After each hit, a spring lifts the small tool of a punch press back up. Something must stop it there, and keep it in its turret station.

- The tool's flange is 34 mm in diameter, with a 1 mm chamfer. Its top face must stop at a fixed height.
- The parts that go into the flange from above, up to 26 mm in diameter, must pass through when the tool is put together.
- Two urethane buffers hold the stop, 54 mm apart and centred on the tool. Each has a groove 14 mm in diameter and 5 mm wide.
- The spring presses the tool up with 53 N. The tool weighs 0.8 kg and arrives at 300 mm/s at most, so a blow has ½·0.8·0.3² = 0.04 J.
- There can be 280 blows a minute.
- Room: a circle of 82 mm round the tool's axis, as larger tools stand beside it.
- 60 machines a year, one in each.

The blow is weak, 0.04 J, but it comes up to 280 times a minute on the same narrow edge. Wear, not strength, therefore decides the material. Wear steel of 450 HB is bought hard, so the ring is only cut by laser, tumbled to take off its sharp edges and blackened. No heat treatment can warp it.

It is a flat plate, 5 mm thick to fill the buffers' grooves. The middle hole is 28 mm. The parts that go into the flange pass through with 1 mm to spare all round, while the chamfered 34 mm flange is caught over 2 mm on every side.

Two 14 mm holes, 54 mm apart, sit in the buffers, which soften the stop. The plate is 54 mm wide, and its ends are rounded to a 78 mm circle that stays clear of the neighbouring tools. This leaves 5 mm of steel outside each buffer hole and 6 mm between it and the middle one.

CAD program (CadQuery, mm):

```python
"""Stop ring A."""

import cadquery as cq

GUIDE_D = 26
GUIDE_Z = (25, 153)
LIFTER_BORE = 29
LIFTER_WIRE = 2.5
STOP_ANGLE = -45
STOP_RING = 5
STOP_BUFFER_D = 18
STOP_BUFFER_NECK = 14

lifter_outer = LIFTER_BORE + 2 * LIFTER_WIRE
stop_circle = lifter_outer + STOP_BUFFER_D + 2

part = (
    cq.Workplane("XY", origin=(0, 0, GUIDE_Z[1]))
    .circle((stop_circle + STOP_BUFFER_NECK + 2 * STOP_RING) / 2)
    .circle((GUIDE_D + 2) / 2)
    .extrude(STOP_RING)
    .intersect(
        cq.Workplane("XY", origin=(0, 0, GUIDE_Z[1]))
        .rect(2 * stop_circle, stop_circle)
        .extrude(STOP_RING)
    )
)

# The holes that take the buffers' grooves.
stops = (
    cq.Workplane("XY", origin=(0, 0, GUIDE_Z[1]))
    .pushPoints([(stop_circle / 2, 0), (-stop_circle / 2, 0)])
    .circle(STOP_BUFFER_NECK / 2)
    .extrude(STOP_RING)
)

result = part.cut(stops).rotate((0, 0, 0), (0, 0, 1), STOP_ANGLE)
```
